Design the outboard half of the starboard pylon's skin for a flying-boat drone, 20 a year. Positions are aft of the hull's stem (y), above its keel (z), and outboard from the pylon's middle plane, where it meets the inboard half. At its foot the pylon must displace over 2 litres to steady the aircraft, with its underside near z 107. Once the halves are bonded, rigid closed-cell foam of 32 g a litre is poured into the foot through the inboard half. In the middle plane stands a 4 mm frame. Two sleeves, 29 across and reaching 20 outboard, sit at y 640 and 760, z 223, and their bolts are driven from outside. A 30 mm tail boom leaves aft at z 486 from y 1010. A wing section of 290 chord, nose at y 664, z 504 and tilted up 7.5°, passes through the top, with a 42 mm motor fairing ahead of it at z 503. Waves hit the foot with up to 35 kPa, and it lives in sun and salt water.

Float, strut and boom fairing are one smooth surface, so they are formed together from one ASA sheet. This leaves no joint between float and strut. The split on the middle plane is also the widest line, so the half leaves its tool freely.

The foot is half of a round float 568 long and up to 42 in radius. As a round shell, 1.35 of wall sees only 0.035 × 42 / 1.35 = 1.1 MPa under the waves, but empty it would buckle first. A long ASA tube of this size, with a modulus of 2000 MPa and a Poisson's ratio of 0.35, gives way at 2000 / (4 × 0.88) × (1.35 / 42)³ = 0.019 MPa, or 19 kPa, against 35. The foam in the foot holds the wall in shape, and itself crushes only above some 100 kPa, so the foot must be filled before it meets waves. At the sleeves the strut is 36 to 40 thick in the full pylon, so the sleeves end nearly flush with it, and it flares into the float.

Routing follows forming. Two 29.4 mm holes let the sleeves through and give access to their bolts. A saddle at the top follows the wing section with 0.6 of clearance and opens forward for the motor fairing. There are no other holes on this side.

The part in CadQuery (millimetres):

```python
"""Starboard outer shell. x runs inboard from the pylon's middle plane, so the shell lies at negative x; y and z are the brief's."""

import math
import cadquery as cq

SEAM = 0.085  # half of the bond line between two shells
TRIM_R = 2.7  # inside corners of routed openings
TUBES_Y = (640, 760)
TUBE_Z = 223
SLEEVE_D = 29
PYLON_X = 425
PYLON_WALL = 1.35
PYLON = [(165, 520, 896, 29), (183, 544, 876, 25), (200, 568, 864, 22), (225, 596, 858, 20), (250, 625, 856, 19), (280, 647, 858, 19), (320, 657, 867, 19),
         (370, 660, 889, 19), (410, 661, 923, 19), (440, 662, 975, 18), (470, 663, 1050, 16), (500, 664, 1085, 13)]
FLOAT_Y, FLOAT_Z, FLOAT_TRIM = 481, 159, 2
FLOAT = [(0, 0), (4, 14), (16, 25), (45, 35), (110, 41), (220, 42), (330, 41), (420, 35), (500, 23), (548, 11), (568, 4)]
BLEND_Z, BLEND, BLEND_SINK = 204, 20, 0.8  # the strut flares into the float from this height, and runs out this far along and under its skin
HEAD = [(730, 11, 480, 516), (790, 17, 466, 522), (860, 20, 455, 521), (930, 21, 451, 517), (1000, 21, 451, 511), (1080, 19, 459, 506), (1140, 17, 469, 503)]
HEAD_NOSE = 778
MOTOR_Y = 636
MOTOR_Z = 503
MOUNT_D = 42
MOUNT_L = 50
WING_Y, WING_Z, INCIDENCE, HALF_SPAN, ROOT_CHORD, TIP_CHORD = 664, 504, 7.5, 1550, 290, 195
WING_THICK = 0.12
WING_CAMBER = 0.04
EDGE = 1.3  # half of a trailing edge, which is two skins thick
PANEL = HALF_SPAN - PYLON_X
WING = cq.Plane.XY((0, WING_Y, WING_Z)).rotated((-INCIDENCE, 0, 0))
FLOAT_AXIS = cq.Plane.XY((0, FLOAT_Y, FLOAT_Z)).rotated((-FLOAT_TRIM, 0, 0))


def curve(rows, s):
    """The sizes of a table at s, on smooth curves that never overshoot its rows."""
    rates = [[(v - u) / (b[0] - a[0]) for u, v in zip(a[1:], b[1:])] for a, b in zip(rows, rows[1:])]
    slopes = [rates[0], *([2 * p * q / (p + q) if p * q > 0 else 0 for p, q in zip(a, b)] for a, b in zip(rates, rates[1:])), rates[-1]]
    k = max(min(sum(r[0] <= s for r in rows), len(rows) - 1) - 1, 0)
    h = rows[k + 1][0] - rows[k][0]
    t = (s - rows[k][0]) / h
    return [(1 + 2 * t) * (1 - t) ** 2 * a + t * (1 - t) ** 2 * h * p + t * t * (3 - 2 * t) * b + t * t * (t - 1) * h * q
            for a, b, p, q in zip(rows[k][1:], rows[k + 1][1:], slopes[k], slopes[k + 1])]


def steps(a, b, n):
    return [a + (b - a) * i / n for i in range(n + 1)]


def inset(line, s, t, wall):
    """The point t of a skin's section at s, moved in by wall, square to the skin."""
    u, v = line(s, t)
    du, dv = (b - a for a, b in zip(line(s, t - 0.001), line(s, t + 0.001)))
    nu, nv = -dv / math.hypot(du, dv), du / math.hypot(du, dv)
    lean = sum((b - a) * n for a, b, n in zip(line(s - 0.5, t), line(s + 0.5, t), (nu, nv)))
    return u + nu * wall * math.hypot(1, lean), v + nv * wall * math.hypot(1, lean)


def ring(points):
    edge = cq.Edge.makeSpline([cq.Vector(p) for p in points[:-1]], periodic=True, parameters=list(range(len(points))))
    return cq.Wire.assembleEdges([edge])


def aerofoil(chord, thick, camber, t):
    """A NACA four-digit section: t runs from -1 at the upper trailing edge round the nose to 1."""
    u = t * t
    half = 5 * thick * chord * (0.2969 * abs(t) - 0.126 * u - 0.3516 * u ** 2 + 0.2843 * u ** 3 - 0.1036 * u ** 4) + EDGE * u
    mean = camber * chord * (u * (0.8 - u) / 0.16 if u < 0.4 else (0.2 + 0.8 * u - u * u) / 0.36)
    return u * chord, mean - math.copysign(half, t)


def wing_line(x, t):
    return aerofoil(ROOT_CHORD + (TIP_CHORD - ROOT_CHORD) * x / PANEL, WING_THICK, WING_CAMBER, t)


def on_wing(y, z):
    """A point of the wing's section in the side view of the aircraft."""
    return WING.toWorldCoords((0, y, z)).toTuple()[1:]


def strut_line(z, t):
    front, back, half = curve(PYLON, z)
    c = math.cos(t)
    return half * math.sin(t) * (1 + 0.3 * c ** 2 + 0.25 * c ** 3), (front + back) / 2 - (back - front) / 2 * c


def head_line(y, t):
    half, low, high = curve(HEAD, y)
    return half * math.cos(t), (low + high) / 2 + (high - low) / 2 * math.sin(t)


def float_line(_, t):
    """Radius and length along the float; t is the root of the length, which keeps the nose round."""
    return math.copysign(curve([(math.sqrt(s), r) for s, r in FLOAT], abs(t))[0], t), t * t


ROUND_STRUT = steps(-math.pi / 2, 1.5 * math.pi, 32)


def strut_body(wall, levels):
    return cq.Solid.makeLoft([ring([(*inset(strut_line, z, t, wall), z) for t in ROUND_STRUT]) for z in levels])


def float_body(wall):
    profile = [inset(float_line, 0, t, wall) for t in steps(0, math.sqrt(FLOAT[-1][0] - wall), 24)]
    points = [(0, wall), *((-radius, y) for radius, y in profile[1:])]
    return (
        cq.Workplane(FLOAT_AXIS)
        .spline(points, parameters=list(range(len(points))))
        .lineTo(0, points[-1][1])
        .close()
        .revolve(360, (0, 0, 0), (0, 1, 0))
        .val()
    )


def on_float(point, wall):
    """Where point falls on a float, wall under its skin, and the skin's normal there."""
    x, y, z = FLOAT_AXIS.toLocalCoords(point).toTuple()
    before, radius, after = (float_line(0, math.sqrt(y + k / 2))[0] for k in (-1, 0, 1))
    out = cq.Vector(x, 0, z).normalized()
    spot = cq.Vector(0, y, 0) + out * (radius - wall * math.hypot(1, after - before))
    normal = (out - cq.Vector(0, after - before, 0)).normalized()
    return FLOAT_AXIS.toWorldCoords(spot), FLOAT_AXIS.toWorldCoords(normal) - FLOAT_AXIS.origin


def blend_line(t, wall, count):
    """A parabola from the strut's flank round its corner with the float."""
    top, corner = (cq.Vector(*inset(strut_line, z, t, wall), z) for z in (BLEND_Z, BLEND_Z - 1))
    down = (corner - top).normalized()
    for _ in range(6):
        spot, normal = on_float(corner, wall)
        corner = corner + down * ((spot - corner).dot(normal) / down.dot(normal))
    foot = on_float(corner + (down - normal * down.dot(normal)).normalized() * BLEND, wall + BLEND_SINK)[0]
    return [top * (1 - u) ** 2 + corner * (2 * u * (1 - u)) + foot * (u * u) for u in steps(0, 1, count)]


def loft_sides(rings, ruled=False):
    """The faces of a loft without its flat ends."""
    return [face for face in cq.Solid.makeLoft(rings, ruled).Faces() if face.geomType() != "PLANE"]


def strut_foot(wall):
    """The blend of strut and float; it is shut inside the float."""
    rings = [ring(points) for points in zip(*[blend_line(t, wall, 6) for t in ROUND_STRUT])]
    floor = ring([(x / 2, y, FLOAT_Z) for x, y in (strut_line(BLEND_Z, t) for t in ROUND_STRUT)])
    faces = [
        cq.Face.makeFromWires(rings[0]),
        *loft_sides(rings),
        *loft_sides([rings[-1], floor], ruled=True),
        cq.Face.makeFromWires(floor),
    ]
    return cq.Solid.makeSolid(cq.Shell.makeShell(faces)).fix()


def pylon_body(wall=0):
    """Float, strut and boom fairing as one body, or the room in them."""
    past = wall > 0
    head = cq.Solid.makeLoft([ring([(x, y, z) for x, z in (inset(head_line, y, t, wall) for t in steps(-math.pi, math.pi, 16))])
                              for y in steps(HEAD[0][0] + wall, HEAD[-1][0] + 8 + past, 12)])
    levels = steps(BLEND_Z, PYLON[-1][0] + past, 23)
    strut = strut_body(wall, steps(*levels[:2], 3) + levels[2:])
    return cq.Workplane(obj=strut.fuse(strut_foot(wall)).fuse(float_body(wall)).fuse(head))


def wing_saddle():
    """What the wing and the motor mount take out of a pylon shell, from the side."""
    def edge(t):
        y, z = wing_line(0, t)
        return on_wing(y, z - math.copysign(0.6 + (TRIM_R - EDGE - 0.5) * t ** 12, t))
    back, floor = MOTOR_Y + MOUNT_L + 1, MOTOR_Z - MOUNT_D / 2 - 0.6
    lower = [edge(t) for t in steps(math.sqrt((back - WING_Y + 1.5) / ROOT_CHORD), 1, 14)]
    upper = [edge(t) for t in steps(-1, -math.sqrt((HEAD_NOSE - WING_Y) / ROOT_CHORD), 10)]
    x = lower[0][0]
    return (
        cq.Workplane("YZ", origin=(-1, 0, 0))
        .spline(lower)
        .threePointArc(on_wing(ROOT_CHORD + TRIM_R + 0.1, 0), upper[0])
        .spline(upper)
        .lineTo(upper[-1][0], 540)
        .lineTo(MOTOR_Y, 540)
        .lineTo(MOTOR_Y, floor)
        .lineTo(x - TRIM_R, floor)
        .tangentArcPoint((x, floor + TRIM_R), relative=False)
        .close()
        .extrude(50)
    )


def sleeve_holes():
    return (
        cq.Workplane("YZ", origin=(-1, 0, 0))
        .pushPoints([(y, TUBE_Z) for y in TUBES_Y])
        .circle((SLEEVE_D + 0.4) / 2)
        .extrude(50)
    )


def pylon_half():
    room = cq.Workplane("XY").box(100, HEAD[-1][0], 600, centered=False).translate((SEAM, 0, 0))
    return pylon_body().cut(pylon_body(PYLON_WALL)).intersect(room)


part = pylon_half().cut(sleeve_holes()).cut(wing_saddle())

result = part.mirror("YZ")
```
